Servo motors with different flanges have to fit one motor bracket, and this piece goes between them; 3,000 a year are needed for the first motor. All positions are from the common shaft axis, which lies 32 mm above the machine bed. The bracket offers a flat face with a 50 mm pilot bore 3.5 mm deep, a 45 mm bore behind it, four M4 threads on a 60 mm circle, 30° above and below the horizontal, and four M5 threads 8.5 mm deep on a 70 mm circle at 45°. The motor has a 60 mm square flange, a 50 mm pilot and four M5 screws on a 70 mm circle at 45°. Its 30 mm shaft must end clear of the driven shaft, which stops 36 mm behind the bracket's face. The joint carries 3.8 N m and the motor's weight, in a dry hall.

Both shafts must line up, so the plate centres itself twice: a 49.98 mm spigot, 3 mm long, enters the bracket, and a 50 mm bore takes the motor. Both are milled in 6061-T6 plate. Another flange then needs only another program, with no tool to pay for. Black anodising finishes it.

The plate is 62 mm square, which covers the motor's flange and still clears the bed by 1 mm. Its 10 mm thickness widens the gap between the shafts from 6 to 16 mm and gives the M5 threads 10 mm of length. The M4 heads sink into counterbores 4.5 mm deep, so the motor sits flat over them. A 46 mm bore runs through for the coupling. The motor's pilot bore is 7.5 mm deep. The motor's screws may reach at most 10 mm into the plate, or they catch in the bracket's M5 threads right behind it.

The first motor may not need this plate at all. The bracket has the same 50 mm pilot and the same M5 circle, so a motor whose pilot is shorter than 3.5 mm bolts straight to it, with 6 mm left between the shafts. If this one's is, the 3,000 plates should be left out, and the plate kept for other flanges, with their pilot and screw circle on its motor side.

The model, in build123d:

```python
"""Adapter plate. x = 0 is the face that lies on the bracket, with the motor on -x; z = 0 is the machine bed, and the shaft axis is at z = 32."""

import math
from build123d import *

AXIS_Z = 32
CLEARANCE = {2.5: 2.9, 3: 3.4, 4: 4.5, 5: 5.5, 6: 6.6}
LEAD_IN, DRILL_POINT = 0.4, 0.18
PILOT_D = 50
MOTOR_PCD = 70
ADAPTER_PCD = 60
ADAPTER_ANGLE = 30
MOTOR_HOLES = [(MOTOR_PCD / 2 * math.cos(a), AXIS_Z + MOTOR_PCD / 2 * math.sin(a)) for a in map(math.radians, range(45, 360, 90))]
ADAPTER_HOLES = [(s * ADAPTER_PCD / 2 * math.cos(a), AXIS_Z + ADAPTER_PCD / 2 * math.sin(a)) for s in (-1, 1) for a in map(math.radians, (-ADAPTER_ANGLE, ADAPTER_ANGLE))]
ADAPTER_W, ADAPTER_T, ADAPTER_CBORE_D, ADAPTER_CBORE = 62, 10, 7.5, 4.5
SPIGOT_D, SPIGOT_L, ADAPTER_BORE, ADAPTER_PILOT = PILOT_D - 0.02, 3, 46, 7.5  # the adapter's spigot sits in the bracket's H7 pilot, as a motor's would


def facing(x, way, spots):
    """Places at (y, z) on the face at x, which looks along way (1 or -1)."""
    return [Plane((x, y, z), x_dir=(0, 1, 0), z_dir=(way, 0, 0)).location for y, z in spots]


def turned(outline):
    """A solid of revolution about z from (radius, z) corners."""
    return Solid.revolve(Face(Wire.make_polygon([(r, 0, z) for r, z in outline])), 360, Axis.Z)


def rim(d, mouth):
    return [(d / 2 + mouth, 0), (d / 2, -mouth)] if mouth else [(d / 2, 0)]


def hole(d, depth, mouth=0.0, point=False):
    """The room of a hole that goes down from z = 0, with a chamfered mouth and a drill's point if asked."""
    return turned([(0, 0), *rim(d, mouth), (d / 2, -depth), (0, -depth - (DRILL_POINT * d if point else 0))])


with BuildPart() as adapter:
    with BuildSketch(Plane.YZ):
        with Locations((0, AXIS_Z)):
            Rectangle(ADAPTER_W, ADAPTER_W)
    extrude(amount=-ADAPTER_T)
    with BuildSketch(Plane.YZ):
        with Locations((0, AXIS_Z)):
            Circle(SPIGOT_D / 2)
    extrude(amount=SPIGOT_L)
    chamfer(adapter.faces().sort_by(Axis.X)[-1].edges(), LEAD_IN)
    with Locations(facing(-ADAPTER_T, -1, [(0, AXIS_Z)])):
        add(hole(PILOT_D, ADAPTER_PILOT, LEAD_IN), mode=Mode.SUBTRACT)
        Hole(ADAPTER_BORE / 2)
    with Locations(facing(-ADAPTER_T, -1, MOTOR_HOLES)):
        Hole(5 / 2)  # M5
    with Locations(facing(-ADAPTER_T, -1, ADAPTER_HOLES)):
        CounterBoreHole(CLEARANCE[4] / 2, ADAPTER_CBORE_D / 2, ADAPTER_CBORE)

result = adapter.part
```
